Where the cable conduit comes over a robot's elbow, a ball-joint clamp has to be held out toward the arm's side, and 400 brackets a year are needed for it. The arm offers a flat pad, 84 mm long in the direction of the overhang and 40 wide, with two M8 threads 44 mm apart along it. From the pad's middle, the clamp's foot (30 × 34 mm, one M8 through-screw with a nut behind) must sit 95 mm out and 17.5 mm up, leaning back toward the arm by 15°. The conduit pulls in any direction with up to 300 N, 79 mm above the pad.

A pad, an overhang and one fixed angle make a bent strip. It is laser-cut from 6 mm S235, 50 mm wide, and bent once by 15°.

The flat part reaches 40 mm behind the pad's middle and 52 mm ahead, so the bend lies 10 mm beyond the pad and the strip lies flat on it. The raised leg is 70 mm long, with the clamp's hole 25 mm from its end, which supports the whole foot.

The worst pull lifts the strip off its pad and acts 97 mm from the outer screw: 300 N × 97 mm = 29 Nm. Across that screw's hole the modulus is 41 × 6² / 6 = 246 mm³, so the steel sees 118 MPa, half of yield. A 3 mm strip would see four times as much and bend.

All three holes are 9 mm. The clamp's nut stays within reach under the raised leg.

The part in CadQuery (millimetres):

```python
"""Conduit bracket."""

import math
import cadquery as cq

CLEARANCE = {8: 9}
BRACKET = (50, 6, 40, 52, 70)
BRACKET_BEND = 15
BRACKET_SCREWS = 44


def polar(r, angle):
    return r * math.cos(math.radians(angle)), r * math.sin(math.radians(angle))


width, t, tail, level, raised = BRACKET
run, rise = polar(raised, BRACKET_BEND)
across, up = polar(t / 2, BRACKET_BEND + 90)  # from the middle line to the top of the raised end
miter = t / 2 * math.tan(math.radians(BRACKET_BEND / 2))

# A strip bent along its middle line, with an inside radius of one thickness.
bracket = (
    cq.Workplane("XZ")
    .polyline(
        [
            (-tail, 0),
            (level + miter, 0),
            (level + run - across, t / 2 + rise - up),
            (level + run + across, t / 2 + rise + up),
            (level - miter, t),
            (-tail, t),
        ]
    )
    .close()
    .extrude(width / 2, both=True)
    .edges(cq.selectors.NearestToPointSelector((level + miter, 0, 0)))
    .fillet(2 * t)
    .edges(cq.selectors.NearestToPointSelector((level - miter, 0, t)))
    .fillet(t)
)

# x along the raised end, on its top face
ball_seat = cq.Plane(
    origin=(level + across, 0, t / 2 + up),
    xDir=(run, 0, rise),
    normal=(-rise, 0, run),
)

result = (
    bracket.copyWorkplane(cq.Workplane("XY", origin=(0, 0, t)))
    .pushPoints([(-BRACKET_SCREWS / 2, 0), (BRACKET_SCREWS / 2, 0)])
    .hole(CLEARANCE[8], t)
    .copyWorkplane(cq.Workplane(ball_seat))
    .pushPoints([(raised - 25, 0)])
    .hole(CLEARANCE[8], t)
)
```
